- A shelf that holds a horn and a guard switch inside a loose plastic shroud, and guides the shroud's front.
- Datum: y forward, z up, x from the centre line.
- Fixed to an upright plate whose front face is at y 107.2, by M4 screws at x ±26, z 752. A key must still reach set screws at x ±15.5, z 735.
- Horn: 54 mm diameter, 40 g, standing at z 786 on an M4 screw at (42, 152).
- Switch: M8 thread, upright at (−22, 160), seated at z 786.
- A shroud fin, 8 mm thick at x −22, slides vertically; it reaches back to y 171, and above z 793 (at rest) to y 154, over the switch.
- The shroud's inner face is at y 185 and must not touch.
- Only light loads. Indoor use, 150 a year.

An upright face and a level shelf make an angle, so I cut 2.3 mm S235 by laser and fold it once. With a 40 g horn and a light shroud, stiffness in handling matters more than strength.

The shelf runs forward to y 182, 3 mm short of the shroud. It is 66 mm wide, with an ear on the right that reaches x 56, so that the horn's screw at x 42 has metal all round. The horn itself may overhang.

The fin runs in a slot open to the front edge, 9 mm wide for its 8 mm. It ends at about y 169.5, behind the fin's rear face. The switch stands just behind the slot in an 8.3 mm hole, where an extension of the fin can press it.

The upright flange reaches down to z 725. Two 9 mm holes in it let a key through to the set screws, so these can be adjusted with the bracket in place.

The part in CadQuery (millimetres):

```python
"""Horn bracket."""

import cadquery as cq

T_BACK = 1.21
T_WEB = 2.28
T_PLATE = 4.76
SKIN = 3
CLEAR = {3: 3.4, 4: 4.5, 5: 5.5, 6: 6.6, 8: 9}
PAD_T = 1.7
PAD_PLAY, PAD_STACK, FRONT_SET = 0.1, T_BACK + PAD_T, 2  # behind the upright plate a mast slides on pads, which the set screws push out by FRONT_SET
MAST_PAD_Z = (565, 735)
MAST_PAD_X, BRACKET_Z = 15.5, 752  # the set screws lie at x ±MAST_PAD_X; the bracket's own screws lie above them, at BRACKET_Z
BRIDGE_HOLES = 52
SHROUD_FRONT = 188
HORN_AT = (42, 152)
SHELF_Z = 786
GUARD_AT = (-22, 160)
GUARD_D = 8
FIN_W = 8
FIN_D = 14
MAST_D = 44.45
MAST_REAR = 53
BRIDGE_FRONT = MAST_REAR + MAST_D + PAD_PLAY + PAD_STACK + FRONT_SET

BRACKET_SCREWS = [(BRIDGE_HOLES / 2, BRACKET_Z), (-BRIDGE_HOLES / 2, BRACKET_Z)]

rear, front = BRIDGE_FRONT + T_PLATE, SHROUD_FRONT - SKIN - 3
x, y = HORN_AT

sheet = (
    cq.Workplane("YZ")
    .polyline([
        (front, SHELF_Z),
        (rear, SHELF_Z),
        (rear, MAST_PAD_Z[1] - 10),
        (rear + T_WEB, MAST_PAD_Z[1] - 10),
        (rear + T_WEB, SHELF_Z - T_WEB),
        (front, SHELF_Z - T_WEB),
    ])
    .close()
    .extrude(33, both=True)
    .edges(cq.selectors.NearestToPointSelector((0, rear + T_WEB, SHELF_Z - T_WEB)))
    .fillet(T_WEB)
    .edges("<Y and >Z")
    .fillet(2 * T_WEB)
)

horn_tab = (
    cq.Workplane("XY", origin=(30, y - 18, SHELF_Z - T_WEB))
    .box(x + 14 - 30, 32, T_WEB, centered=False)
    .edges("|Z and >X")
    .fillet(8)
)

fin_slot = (
    cq.Sketch()
    .push([(GUARD_AT[0], front)])
    .rect(FIN_W + 1, 2 * FIN_D - 3)
    .reset()
    .vertices()
    .fillet(1)
)

result = (
    sheet.union(horn_tab)
    .copyWorkplane(cq.Workplane("XY", origin=(0, 0, SHELF_Z)))
    .placeSketch(fin_slot)
    .cutBlind(-T_WEB)
    .pushPoints([GUARD_AT])
    .circle((GUARD_D + 0.3) / 2)
    .cutBlind(-T_WEB)
    .pushPoints([HORN_AT])
    .circle(CLEAR[4] / 2)
    .cutBlind(-T_WEB)
    .copyWorkplane(cq.Workplane("XZ", origin=(0, rear, 0)))
    .pushPoints(BRACKET_SCREWS)
    .circle(CLEAR[4] / 2)
    .cutBlind(-T_WEB)
    .pushPoints([(MAST_PAD_X, MAST_PAD_Z[1]), (-MAST_PAD_X, MAST_PAD_Z[1])])
    .circle(9 / 2)  # a key reaches the set screws in the upright plate
    .cutBlind(-T_WEB)
)
```
